- Joins a drone's motor, its speed controller and a plastic guard to the clamp on the arm's end.
- Datum: the motor's axis, x outward along the arm.
- Below: a clamp with a flat top 68 mm wide, ending at x = -30, with M4 threads in the lower of its two jaws at x = -97 and -37, y = ±28.5.
- Above: the motor's foot, 75 mm across with a 40 mm spigot and M4 threads at x and y = ±22. The rim of its bell, 130 mm across, spins 3.65 mm above the face that the foot stands on.
- Above: a controller box 64 mm wide, x = -148 to -69, with M3 threads at x = -136 and -110, y = ±27.
- Around: guard walls, inside faces at y = ±43.8, with screws through them at x = -108 and -82. From x = -46 outward the guard widens to a ring round the motor, more than 61 mm from its axis.
- Arm leads come up at x = -122, in a rubber grommet for a slot of 32 x 18 mm; three 5.2 mm motor leads run from the box to the motor near y = 0.
- Thrust: 220 N upward at the motor.
- Spray, vibration. 2,000 a year.

Everything meets on one level, so a flat plate will do: 6061-T6, 6.35 mm thick, laser-cut. Small and countersunk holes are drilled afterwards, and the plate is then anodised against the spray.

Thrust bends it over the outer clamp screws with 220 x 37 = 8.1 N m. The countersinks leave 50 mm of width at the top face there, which gives 24 MPa at most. Strength would allow thinner plate. The thickness is chosen for the guard: four ears reach out to y = ±43.6, and M3 threads go into their edges. 6.35 mm leaves 1.7 mm of metal on each side of a thread, and the guard needs no brackets.

A round end of 88 mm carries the motor, with a 40.3 mm hole for its spigot. The clamp's M4 screws are countersunk because the controller box covers some of them. A slot of 32 x 18 mm takes the arm's leads. Another, 42 x 19 mm, lets the motor leads lie down in the deck, clear of the spinning bell.

CAD program (CadQuery, mm):

```python
"""Motor deck. z = 0 lies on the arm's axis, 28 mm below the plate."""

import cadquery as cq

CLAMP_W = 68
CLAMP_TOP = 28
CLAMP_SCREWS = [(x, y) for x in (-97, -37) for y in (-28.5, 28.5)]  # free in the upper jaw, threaded in the lower one only
DECK_T, DECK_TAIL, DECK_R, DECK_HOLE = 6.35, -148, 44, 40
DECK_TOP = CLAMP_TOP + DECK_T
FEED_SLOT = (-122, 32, 18)
PHASE_SLOT = (-67, 42, 19)
BASE_SCREWS = [(x, y) for x in (-22, 22) for y in (-22, 22)]
ESC_W = 64
ESC_CORNERS = (14, 10)
ESC_SCREWS = [(x, y) for x in (-136, -110) for y in (-27, 27)]
GUARD_WALL = 2.2
GUARD_SIDE = 46
GUARD_SCREWS, GUARD_SCREW_Z, GUARD_THREAD = (-108, -82), CLAMP_TOP + DECK_T / 2, (7, 9.5)  # they go into the edges of four ears of the deck
DECK_EAR = (GUARD_SIDE - GUARD_WALL - 0.2, 9)  # reach and width
SIDES = (1, -1)


def about_x(half):
    """An outline that is symmetric about the x axis."""
    return half + [(x, -y) for x, y in reversed(half)]


def tapped(x, s, d, core, thread, drilled):
    """A tapped hole into the end of the ear at x on side s."""
    profile = [(0, 0), (d / 2, 0), (d / 2, -thread), (core / 2, -thread), (core / 2, -drilled), (0, -drilled - 0.3 * core)]
    return (
        cq.Workplane("XY", origin=(x, s * DECK_EAR[0], GUARD_SCREW_Z))
        .polyline([(r, s * depth) for r, depth in profile])
        .close()
        .revolve(360, (0, 0, 0), (0, 1, 0))
    )


base = cq.Workplane("XY", origin=(0, 0, CLAMP_TOP))
top = cq.Workplane("XY", origin=(0, 0, DECK_TOP))

plate = (
    base.polyline(about_x([(DECK_TAIL, ESC_W / 2), (GUARD_SCREWS[0], ESC_W / 2), (GUARD_SCREWS[0], CLAMP_W / 2), (0, CLAMP_W / 2)]))
    .close()
    .extrude(DECK_T)
    .edges("|Z")
    .edges("<X")
    .fillet(ESC_CORNERS[0])
)

deck = cq.Workplane("XY", origin=(0, 0, CLAMP_TOP)).circle(DECK_R).extrude(DECK_T).union(plate)
for x in GUARD_SCREWS:
    ear = (
        cq.Workplane("XY", origin=(x, 0, CLAMP_TOP))
        .rect(DECK_EAR[1], 2 * DECK_EAR[0])
        .extrude(DECK_T)
        .edges("|Z")
        .fillet(1)
    )
    deck = deck.union(ear)

deck = (
    deck.copyWorkplane(top)
    .pushPoints([(0, 0)])
    .hole(DECK_HOLE + 0.3)
    .pushPoints([(FEED_SLOT[0], 0)])
    .slot2D(*FEED_SLOT[1:])
    .cutThruAll()
    .pushPoints([(PHASE_SLOT[0], 0)])
    .slot2D(*PHASE_SLOT[1:])
    .cutThruAll()
    .pushPoints(BASE_SCREWS)
    .hole(4.5)
    .pushPoints(ESC_SCREWS)
    .hole(3.4)
    .pushPoints(CLAMP_SCREWS)
    .cskHole(4.5, 9, 90)
)

for x in GUARD_SCREWS:
    for s in SIDES:
        deck = deck.cut(tapped(x, s, 3, 2.5, *GUARD_THREAD))

result = deck
```
